- Closes the bottom of an air filter's bowl assembly: it clamps the drain valve in the bowl, keeps the outer guard on, and takes a hose nipple.
- Datum: the lower end of the bowl's neck, Ø12.2 inside and Ø16.5 outside.
- The drain valve sticks out 4 mm below the datum with an M12 × 1 male thread. Pulling it down clamps the bowl.
- Guard: its underside is 5 mm below the datum, with a Ø15.8 hole round the axis. It mustn't be clamped, and it mustn't fall off.
- Nipple: G1/8, up to 8 mm of thread, screwed in from below.
- A Ø3.2 pin runs down the axis. Its tip is 14.5 mm below the datum when shut, and a finger must be able to push it up 1.5 mm.
- Tightened with a spanner; wet, oily water; 100,000 a year.

Everything here is threads and shoulders on one axis, so it is a single acetal moulding on unscrewing cores. Acetal doesn't rust in the drained water, and no machining follows.

The length is 13 mm, which leaves the pin's tip 1.5 mm proud when shut, just its stroke. From above, 4.5 mm of M12 × 1 takes the valve's 4 mm of thread. From below, 8.5 mm of G1/8 takes the nipple, which stops short of the valve.

The top is a Ø15.5 neck that passes through the guard's hole and presses on the end of the bowl's neck. A Ø18 flange, 1.2 mm thick, sits 0.3 mm under the guard: it overlaps the hole by 1.1 mm all round but doesn't clamp the guard.

Below it is a hexagon 13 mm across flats for the spanner. It leaves about 1.6 mm of wall outside the nipple's thread, so the nipple should be tightened only lightly.

The model, in build123d:

```python
"""Drain fitting, as it hangs: z = 0 is its lower end, and the datum, the lower end of the bowl's neck, is at z = 13."""

from build123d import *

DRAFT = 0.6
PLAY = 0.3  # between mouldings
GUARD_Z = 8
NECK_END = 5
NECK_D = 15.5
HEX_AF, HEX_H = 13, GUARD_Z - PLAY
HOSE_D = 9.73
HOSE_DEPTH = 8.5
DRAIN_THREAD = 12
DRAIN_FLANGE = 18
DRAIN_WALL = 1.2
FITTING_H = GUARD_Z + NECK_END


def turned(*corners, arc=360, mode=Mode.ADD):
    """Revolves a half section about z; a corner is (diameter, z) or (diameter, z, radius). An arc is centred on +x."""
    with BuildSketch(Plane.XZ.rotated((0, 0, -arc / 2))) as half:
        Polygon(*[(d / 2, z) for d, z, *_ in corners], align=None)
        for d, z, radius in (c for c in corners if len(c) == 3):
            fillet(half.vertices().sort_by_distance((d / 2, z))[0], radius)
    return revolve(half.sketch, Axis.Z, arc, mode=mode)


def tube(outside, bore, low, high, **how):
    return turned((bore, low), (outside, low), (outside, high), (bore, high), **how)


with BuildPart() as fitting:
    with BuildSketch(Plane.XY.offset(HEX_H)) as hexagon:
        RegularPolygon(HEX_AF / 2, 6, major_radius=False)
        fillet(hexagon.vertices(), 0.6)
    extrude(amount=-HEX_H, taper=DRAFT)
    tube(DRAIN_FLANGE, 0, HEX_H - DRAIN_WALL, HEX_H)  # keeps the guard on the bowl
    turned((0, HEX_H), (NECK_D, HEX_H), (NECK_D - 0.1, FITTING_H), (0, FITTING_H))
    with Locations((0, 0, FITTING_H)):
        CounterBoreHole(HOSE_D / 2, DRAIN_THREAD / 2, FITTING_H - HOSE_DEPTH)

result = fitting.part
```
